A safety scanner hangs beside one leg of a driverless truck, where pallets and boots will hit it. It needs a guard round its body.

Take the scanner's upright axis and the floor as datum. The body is 96 mm square with 12 mm corner radii and hangs from a 5 mm plate whose underside is 215 mm up. That plate will be cut to the guard's outline and welded on its upper end, so the guard carries it. Below 90 mm is the round scanning head, which must see in all directions, so nothing may come lower than that. A bracket arm from the truck, a channel 100 mm wide and open below, meets the guard between 105 and 150 mm up and will be cut to suit. The scanner's 6 mm lead leaves toward that arm at 127 mm.

Keep within 65 mm of the axis on the outer side, since the truck's width counts. Somebody will stand on it: 1,000 N. One per truck, 300 a year.

Square tube needs little more than a saw cut. I take S235 tube, 120 × 120 mm with a 3 mm wall, a stock size. Its 114 mm inside leaves 9 mm round the scanner's body, so a dent doesn't reach the housing at once. Its outer face is 60 mm from the axis, within the 65 mm.

A 112 mm side would still leave 5 mm round the body and stand out 4 mm less. But square tube isn't sold in 112 mm, and 36 m a year is too little to have it rolled.

The piece is 120 mm long, from the plate at 215 mm down to 95 mm. That covers nearly all the body and stays 5 mm above the head, so it hides none of the head's view.

A 14 mm hole in the side toward the arm, 32 mm above the lower end, passes the lead at 127 mm. The flat side gives the arm a full face to weld to. A person's 1,000 N on some 1,380 mm² of wall is below 1 MPa; the wall is there for knocks. But the arm holds the guard by one side only, so the joint works harder. At the far edge of the 120 mm tube the load bends it with 120 N·m. A fillet weld with a 2 mm throat along the arm's top and both flanks has a section modulus of some 2,280 mm³, which makes about 53 MPa; S235 yields at 235 MPa. The arm's flanks stand close to the guard's side walls, which take the load edge-on. It is painted.

CAD program (CadQuery, mm):

```python
"""Scanner guard. z = 0 is its lower end, 95 mm above the floor; the scanner's axis is z, and the arm comes from -x."""

import cadquery as cq

SCANNER_GUARD = 120  # a stock size of square tube
TUBE_WALL = 3


def box_tube(w, h, t, length):
    r = 2 * t
    outside = cq.Workplane("XY").rect(w, h).extrude(length).edges("|Z").fillet(r)
    inside = cq.Workplane("XY").rect(w - 2 * t, h - 2 * t).extrude(length).edges("|Z").fillet(r - t)
    return outside.cut(inside)


def make_scanner_guard():
    arm_hole = cq.Workplane("YZ", origin=(-SCANNER_GUARD / 2, 0, 32)).circle(14 / 2).extrude(TUBE_WALL)
    return box_tube(SCANNER_GUARD, SCANNER_GUARD, TUBE_WALL, 120).cut(arm_hole)


result = make_scanner_guard()
```
